- Directs gas and laser beam at the cut, and is the live electrode of a capacitive gap sensor. A wearing part, changed by hand; 200 a year for new machines.
- Screws into the M14 × 1 thread of a ceramic holder, 9 mm deep, and seats on its end face, 21 mm across. Datum: that face.
- The tip must be 39 mm below the datum, and runs about 1 mm above the sheet.
- The beam narrows evenly from 22 mm across, 130 mm before its focus. The focus is at 40 mm, and can be set up to 4 mm higher or lower.
- Nitrogen at up to 20 bar; the cut wants a jet of 1.5 to 2.5 mm.
- It must reach into corners of formed sheet.
- Heat and molten spatter.

Copper does both jobs: it leads heat away from the tip and carries the sensor's signal. A chrome coat keeps spatter from sticking.

The outside tapers from 27 mm to 3.5 mm at the tip, about 19° a side, which lets it into corners and gives the sensor a small spot to look at. The wide end covers the holder's face. Its 4 mm band is where fingers turn the nozzle. Smooth chrome would give them too little hold, so the band has a straight knurl of 0.8 mm pitch, 0.25 mm deep, rolled before the coat. Rolling raises the crests to the 27 mm, so the band is first turned about 0.15 mm smaller.

Inside, the bore steps down with the beam: 9 mm to 20 mm depth, then 5 mm, then 2 mm for the last 5 mm. Where the 2 mm hole begins, the beam is 22 × 6.1/130 = 1.0 mm across, so it has 0.5 mm of room all round. With the focus set 4 mm lower, 134 mm from where the beam is 22 mm across, it is 22 × 10.1/134 = 1.66 mm there. That still passes, but with only 0.17 mm all round, so the beam must be well centred. The steps suit plain drills from both ends, and short cones between them smooth the gas flow. The wall is still about 1.3 mm where the 5 mm bore ends.

The thread is 5 mm long behind a relief, so the shoulder seats fully and the tip's height repeats.

The model, in build123d:

```python
"""Nozzle. z = 0 is the shoulder that seats on the holder's end face, and z points down, to the tip."""

import math
from typing import NamedTuple
from build123d import *

LEAD_IN = 0.5


def neighbours(items):
    return zip(items[-1:] + items[:-1], items, items[1:] + items[:1])


def bends(corners):
    """For each corner: its point, its radius, the ways in and out, and the angle that it turns to the left."""
    for a, b, c in neighbours(corners):
        into, out = Vector(b[0] - a[0], b[1] - a[1]).normalized(), Vector(c[0] - b[0], c[1] - b[1]).normalized()
        yield Vector(b[0], b[1]), b[2], into, out, math.atan2(into.cross(out).Z, into.dot(out))


def arcs(corners):
    """Start, middle, end and centre of each corner's arc, and its turn."""
    for point, radius, into, out, turn in bends(corners):
        leg = radius * math.tan(abs(turn) / 2)
        centre = point - into * leg + Vector(-into.Y, into.X) * math.copysign(radius, turn)
        middle = centre + (point - centre).normalized() * radius if radius else point
        yield point - into * leg, middle, point + out * leg, centre, turn


def sketch(corners, plane=Plane.XY):
    rounds, edges = list(arcs(corners)), []
    for (start, middle, end, _, _), following in zip(rounds, rounds[1:] + rounds[:1]):
        if (end - start).length > 1e-6:
            edges.append(Edge.make_three_point_arc(start, middle, end))
        if (following[0] - end).length > 1e-6:
            edges.append(Edge.make_line(end, following[0]))
    return plane.location * Face(Wire(edges))


def half_section(points, plane=Plane.XY):
    """A section to revolve about the plane's normal, from (diameter, height) or (diameter, height, radius)."""
    return sketch([(p[0] / 2, p[1], p[2] if len(p) > 2 else 0) for p in points], Plane(plane.origin, plane.x_dir, -plane.y_dir))


def machine(*features):
    for feature in features:
        feature.cut()


class Turned(NamedTuple):
    """A round piece along z. Outside and bore are steps (diameter, up to z) from start on; a third size is a cone's end diameter."""

    start: float
    outside: list
    bore: list = []
    edge: float = LEAD_IN

    def line(self, steps, out):
        """The wall as (diameter, z), with its edges broken; out is 1 for the outside and -1 for the bore."""
        points, z = [], self.start
        for k, (d, end, *cone) in enumerate(steps):
            far = cone[0] if cone else d
            before = (d - steps[k - 1][2 if len(steps[k - 1]) > 2 else 0]) * out if k else 99
            after = (far - steps[k + 1][0]) * out if k + 1 < len(steps) else 99
            cut = 2 * self.edge * out
            points += [(d - cut, z), (d, z + self.edge)] if before > 2.5 * self.edge and not cone else [(d, z)]
            points += [(far, end - self.edge), (far - cut, end)] if after > 2.5 * self.edge and not cone else [(far, end)]
            z = end
        return [p for p, q in zip(points, [None] + points) if p != q]

    @property
    def end(self):
        return self.outside[-1][1]

    def build(self, plane=Plane.XY):
        inside = self.line(self.bore, -1) if self.bore else [(0, self.start), (0, self.end)]
        revolve(half_section(self.line(self.outside, 1) + inside[::-1], plane), Axis(plane.origin, plane.z_dir))


def piece(blank, *features):
    """A blank and the features that are machined into it."""
    with BuildPart() as made:
        blank.build()
        machine(*features)
    return made.part


class Knurl(NamedTuple):
    """A straight knurl round z, between two heights: V grooves of 90 degrees. d is the diameter over its crests."""

    d: float
    pitch: float
    depth: float
    start: float
    end: float

    def cut(self):
        grooves, root, rim = round(math.pi * self.d / self.pitch), self.d / 2 - self.depth, self.d / 2 + 0.05
        groove = Solid.extrude(sketch([(root, 0, 0), (rim, root - rim, 0), (rim, rim - root, 0)], Plane.XY.offset(self.start)), (0, 0, self.end - self.start))
        add([Rot(0, 0, 360 * (k + 0.5) / grooves) * groove for k in range(grooves)], mode=Mode.SUBTRACT)


NOZZLE_THREAD = 14
NOZZLE = Turned(-7, [(NOZZLE_THREAD, -2), (NOZZLE_THREAD - 1.5, 0), (27, 4), (27, 39, 3.5)], [(9, 20), (9, 21.2, 5), (5, 33), (5, 33.9, 2), (2, 39)], 0.3)
KNURL = Knurl(NOZZLE.outside[2][0], 0.8, 0.25, 0, 5)  # for the fingers; it runs out on the shoulder's chamfer and on the cone, so the seat stays whole

result = piece(NOZZLE, KNURL)
```
